- Joins the barrel of a sealant gun to its frame and lets the barrel turn.
- Datum: the cap's inner floor, against which the barrel's end (53.7 mm across) seats. The barrel carries an external M60 × 3 thread, 59.7 mm over its crests, from 6.5 to 16.5 mm ahead of that face. Behind the thread it is 55.6 mm across.
- A steel journal of 19.7 mm passes through the floor; its length will be made to suit.
- Inside, a steel washer 49 mm across bears on the floor. Outside, a plastic ring 47 mm across presses on it with 145 N.
- The barrel pulls the cap forward against the washer with up to 3,000 N.
- Gloved, sticky hands tighten the barrel with 5 N m.
- Up to 75 mm across. Outdoor use. 50,000 a year.

I mould the cap in PA6-GF30, which is light, does not rust and turns on steel without grease.

The floor carries the thrust from the wall to the washer. That is 3,000 N round a 57 mm circle, 17 N/mm, at a lever of 4 mm. In a 4.5 mm floor it makes about 20 MPa. A rounded corner eases the joint, and the thread starts 6.5 mm from the floor, away from where the wall bends most.

The M60 × 3 thread is cut after moulding. That saves an unscrewing core and costs one operation. Past the thread the mouth opens to 63.5 mm, so the barrel finds its way in.

Outside, six pads, 16 mm wide and 1 mm proud, give gloves a hold, and a 69 mm rim stiffens the mouth. The floor's hole is 20 mm, a free fit on the journal.

CAD program (FreeCAD, mm):

```python
"""Rear cap. The closed end's outside lies on z = 0 and the mouth looks up; the inner floor, the brief's datum, is at z = 4.5."""

import math

import FreeCAD as App
import Part
from FreeCAD import Vector

CAP_THREAD = 60
CAP_PITCH = 3
CAP_WALL, CAP_FILLET, CAP_THREAD_END = 4.5, 1.1, 11  # the thread keeps away from the floor, where the wall bends most
CAP_L, CAP_D, CAP_EDGE, CAP_LEAN = 23.5, 66, 2.5, 0.3
RIM_D, RIM_L, BAND_L, MOUTH_D, MOUTH_L = 69, 2.5, 5.5, 63.5, 2.5
PADS, PAD_D, PAD_W, PAD_PROUD, PAD_EDGE, PAD_INNER_D = 6, 68, 16, 1, 4.5, 52
SWIVEL_HOLE = 20
CAP_CORE_D = CAP_THREAD - CAP_PITCH


def outline(*corners):
    """A closed face through corners (radius, height), rounded where a radius follows."""
    points = [Vector(c[0], 0, c[1]) for c in corners]
    turns = []
    for i, point in enumerate(points):
        if len(corners[i]) == 3:
            radius = corners[i][2]
            back = (points[i - 1] - point).normalize()
            ahead = (points[(i + 1) % len(points)] - point).normalize()
            half = back.getAngle(ahead) / 2
            reach = radius / math.tan(half)
            middle = point + (back + ahead).normalize() * (radius / math.sin(half) - radius)
            turns.append((point + back * reach, middle, point + ahead * reach))
        else:
            turns.append((point,))
    edges = []
    for i, turn in enumerate(turns):
        edges.append(Part.LineSegment(turns[i - 1][-1], turn[0]).toShape())
        if len(turn) == 3:
            edges.append(Part.Arc(*turn).toShape())
    return Part.Face(Part.Wire(edges))


def revolved(*corners):
    """The same, revolved about Z."""
    return outline(*corners).revolve(Vector(0, 0, 0), Vector(0, 0, 1), 360)


opening = SWIVEL_HOLE
threaded = True

band, mouth, pad, core = CAP_L - BAND_L, CAP_L - MOUTH_L, PAD_D / 2, CAP_CORE_D / 2

# grip pads, which wrap round the closed end
pad_ring = revolved((PAD_INNER_D / 2, 1), (PAD_INNER_D / 2 + 2, -PAD_PROUD), (pad - CAP_LEAN, -PAD_PROUD, PAD_EDGE),
                    (pad, band), (core, band))
# the first pad is cut at -x, clear of the ring's seam
x, top, foot = -core - PAD_W / 2, PAD_W / 2, PAD_W / 2 - CAP_L * math.tan(math.radians(1))
pad_block = Part.Face(Part.makePolygon([
    Vector(x, -top, band), Vector(x, top, band),
    Vector(x, foot, band - CAP_L), Vector(x, -foot, band - CAP_L),
    Vector(x, -top, band),
])).extrude(Vector(PAD_W, 0, 0))
first_pad = pad_ring.common(pad_block)
pads = [first_pad.rotated(Vector(0, 0, 0), Vector(0, 0, 1), i * 360 / PADS) for i in range(PADS)]

# cup, band and rim
cup = revolved((0, 0), (CAP_D / 2 - CAP_LEAN, 0, CAP_EDGE), (CAP_D / 2, band, 0.5), (pad, band), (pad + 0.1, CAP_L - RIM_L - 0.5),
               (RIM_D / 2, CAP_L - RIM_L), (RIM_D / 2, CAP_L), (0, CAP_L))

# the thread is cut after moulding, for want of an unscrewing core
bore = [(core - 0.1, CAP_THREAD_END), (CAP_THREAD / 2, CAP_THREAD_END), (CAP_THREAD / 2, mouth)] if threaded else [(core, mouth)]
cavity = revolved((0, CAP_WALL), (core - 0.2, CAP_WALL, CAP_FILLET), *bore, (MOUTH_D / 2, mouth), (MOUTH_D / 2 + 0.1, CAP_L), (0, CAP_L))
swivel_hole = Part.makeCone(opening / 2, opening / 2 + 0.05, CAP_WALL)

result = cup.fuse(pads).cut(cavity).cut(swivel_hole).removeSplitter()
Part.show(result)
```
